- Carries a spindle motor's rear bearings and closes the frame.
- Datum: the frame's rear face, forwards positive; angles about the axis.
- Frame: aluminium, register 61.00, 9 deep; M4 threads at radius 34, 0/90/180/270°.
- Bearings: 32 across, from +12.5 to -5.5, sliding under a 90 N spring that ends at -7.5.
- Bearing cover: seats at -9, spigot 1.5 long, M3 screws at radius 19.5, 45/135/225/315°.
- Fan cover: seats at -9, M4 screws at radius 34, 30/150/210/330°.
- End turns begin at +15.5 and need 3 mm of air.
- Cooling air passes outside, within a 76.5 shell.
- Leads: 6 mm grommet at radius 26.5, 230°. Earth: M4 inside at radius 25, 160°.
- Load 128 N sideways; 50 K warming.
- 5,000 yearly.

The rings must slide yet stay centred when hot. An aluminium bore would open by 32 × 11e-6 × 50 = 0.018 mm more than the rings, so I choose C45. The bore is 32.01, ground, and runs straight through 21.5 mm to hold bearings, spring and cover spigot.

A 40 mm hub reaches forward to +12.5 and stops 3 mm short of the end turns. The spigot is 60.99, 6 long. An undercut at its root lets the wheel finish both spigot and flange.

The flange is 9 thick and 63 across, with eight lobes out to 74.8. Air passes between them. Four lobes, 10 wide, take the frame's screws in counterbores. Four, 8 wide, are threaded for the fan cover.

The part is turned, the lobes milled, and seat, spigot and flange ground in one chucking to share one axis.

CAD program (FreeCAD, mm):

```python
"""Rear housing. The rear outer rings slide in its bore, pushed forward by the wave spring."""

import FreeCAD as App
import Part
from FreeCAD import Vector
from math import cos, dist, radians, sin, sqrt

SLIDE_PLAY = 0.01
REGISTER_PLAY = 0.01
EDGE = 0.5
SMALL_EDGE = 0.3
UNDERCUT = 0.6
REGISTER_RELIEF = 1.1
CLEAR = {3: 3.4, 4: 4.5}
PITCH = {3: 0.5, 4: 0.7}
MOUTH_FRONT = 8
SCREW_R, SCREW_ANGLES = 34, (0, 90, 180, 270)
CARRIER_L = 149
REAR_REGISTER = 61
REAR_D = 32
FLANGE_T = 9
LOBE_D = 74.8
LOBE_W = 10
LOBE_ROOT = 3.5
SINK_D, SINK_DEPTH = 7.5, 4.5
SPIGOT_L = 8.5
STACK_L = 82
CUFF = 3
HEAD_L = 17
HEAD_GAP = 3
STACK_DEPTH = SPIGOT_L + HEAD_GAP + HEAD_L + CUFF  # behind the carrier's front face
REAR_FLANGE_D, REAR_HUB_D, REAR_SPIGOT_L = 63, 40, 6
CAP_SCREW_R = 19.5
CAP_ANGLES = (45, 135, 225, 315)
CAP_TAP = 7
LEAD_R = 26.5
LEAD_ANGLE = 230
BUSH_D = 6
EARTH_R = 25
EARTH_ANGLE = 160
EARTH_TAP = 6.5
PILLAR_ANGLES = (30, 150, 210, 330)
PILLAR_LOBE_W = 8
CARRIER_AT = -MOUTH_FRONT
STACK_AT = CARRIER_AT - STACK_DEPTH - STACK_L
HEAD_AT = STACK_AT - CUFF - HEAD_L
REAR_SET_AT = HEAD_AT - HEAD_GAP
REAR_AT = CARRIER_AT - CARRIER_L
REAR_HUB_L = REAR_SET_AT - REAR_AT


def polar(r, angle, z):
    return Vector(r * cos(radians(angle)), r * sin(radians(angle)), z)


def chamfered(rows):
    """(radius, z) corners from (diameter, z) rows; a third number chamfers that corner."""
    points, corners = [(row[0] / 2, row[1]) for row in rows], []
    for i, (row, p) in enumerate(zip(rows, points)):
        if len(row) == 2:
            corners.append(p)
            continue
        for q in (points[i - 1], points[(i + 1) % len(points)]):
            corners.append(tuple(a + (b - a) * row[2] / dist(p, q) for a, b in zip(p, q)))
    return corners


def turned(*rows):
    """A turned piece, revolved from its half section."""
    points = [Vector(r, 0, z) for r, z in chamfered(rows)]
    section = Part.Face(Part.makePolygon(points + points[:1]))
    return section.revolve(Vector(0, 0, 0), Vector(0, 0, 1), 360)


def drill_depth(size, depth):
    """The full-diameter depth of the core hole under a thread of this depth."""
    return depth + 2.5 * PITCH[size]


def tapped(size, depth):
    """The cutter for a blind tapped hole down from the origin, with its core hole and drill point."""
    core, floor = size - PITCH[size], -drill_depth(size, depth)
    return turned((0, 0), (size, 0), (size, -depth), (core, -depth), (core, floor), (0, floor - 0.3 * core))


def arc(centre, start, end):
    """The shorter arc from start to end."""
    outward = (start - centre) + (end - centre)
    middle = centre + outward.normalize() * (start - centre).Length
    return Part.Arc(start, middle, end).toShape()


def star(root_d, tip_d, arms, radius):
    """A disc with (angle, width) arms out to tip_d, filleted at their roots."""
    root, tip, origin = root_d / 2, tip_d / 2, Vector(0, 0, 0)
    edges, feet = [], []
    for angle, width in sorted(arms):
        turn = App.Rotation(Vector(0, 0, 1), angle)
        half = width / 2
        x = sqrt((root + radius) ** 2 - (half + radius) ** 2)
        ends = []
        for side in (-1, 1):
            centre = turn.multVec(Vector(x, side * (half + radius), 0))
            foot = centre * (root / (root + radius))
            flank = turn.multVec(Vector(x, side * half, 0))
            corner = turn.multVec(Vector(sqrt(tip ** 2 - half ** 2), side * half, 0))
            edges += [arc(centre, foot, flank), Part.LineSegment(flank, corner).toShape()]
            ends.append((foot, corner))
        edges.append(arc(origin, ends[0][1], ends[1][1]))
        feet.append((ends[0][0], ends[1][0]))
    for i, (foot, _) in enumerate(feet):
        edges.append(arc(origin, feet[i - 1][1], foot))
    return Part.Face(Part.Wire(Part.sortEdges(edges)[0]))


FRONT_LOBES = [(a, LOBE_W) for a in SCREW_ANGLES]
REAR_LOBES = FRONT_LOBES + [(a, PILLAR_LOBE_W) for a in PILLAR_ANGLES]

spigot, bore = REAR_REGISTER - REGISTER_PLAY, REAR_D + SLIDE_PLAY
flange = star(REAR_FLANGE_D, LOBE_D, REAR_LOBES, LOBE_ROOT).extrude(Vector(0, 0, -FLANGE_T))
hub = turned(
    (0, 0), (spigot - UNDERCUT, 0), (spigot - UNDERCUT, REGISTER_RELIEF), (spigot, REGISTER_RELIEF), (spigot, REAR_SPIGOT_L, EDGE),
    (REAR_HUB_D, REAR_SPIGOT_L), (REAR_HUB_D, REAR_HUB_L, 2), (0, REAR_HUB_L))
housing = flange.fuse(hub).removeSplitter()
housing = housing.cut(turned(
    (0, REAR_HUB_L), (bore + 2 * EDGE, REAR_HUB_L), (bore, REAR_HUB_L - EDGE),
    (bore, SMALL_EDGE - FLANGE_T), (bore + 2 * SMALL_EDGE, -FLANGE_T), (0, -FLANGE_T)))

length = FLANGE_T + REAR_HUB_L
for r, angles, d in ((SCREW_R, PILLAR_ANGLES, 4), (LEAD_R, [LEAD_ANGLE], BUSH_D)):
    for a in angles:
        housing = housing.cut(Part.makeCylinder(d / 2, length, polar(r, a, -FLANGE_T)))
for a in SCREW_ANGLES:
    place = polar(SCREW_R, a, -FLANGE_T)
    housing = housing.cut(Part.makeCylinder(CLEAR[4] / 2, length, place))
    housing = housing.cut(Part.makeCylinder(SINK_D / 2, SINK_DEPTH, place))
cap_hole = tapped(3, CAP_TAP).rotated(Vector(0, 0, 0), Vector(1, 0, 0), 180)
for a in CAP_ANGLES:
    housing = housing.cut(cap_hole.translated(polar(CAP_SCREW_R, a, -FLANGE_T)))
housing = housing.cut(tapped(4, EARTH_TAP).translated(polar(EARTH_R, EARTH_ANGLE, REAR_SPIGOT_L)))

result = housing.removeSplitter()
Part.show(result)
```
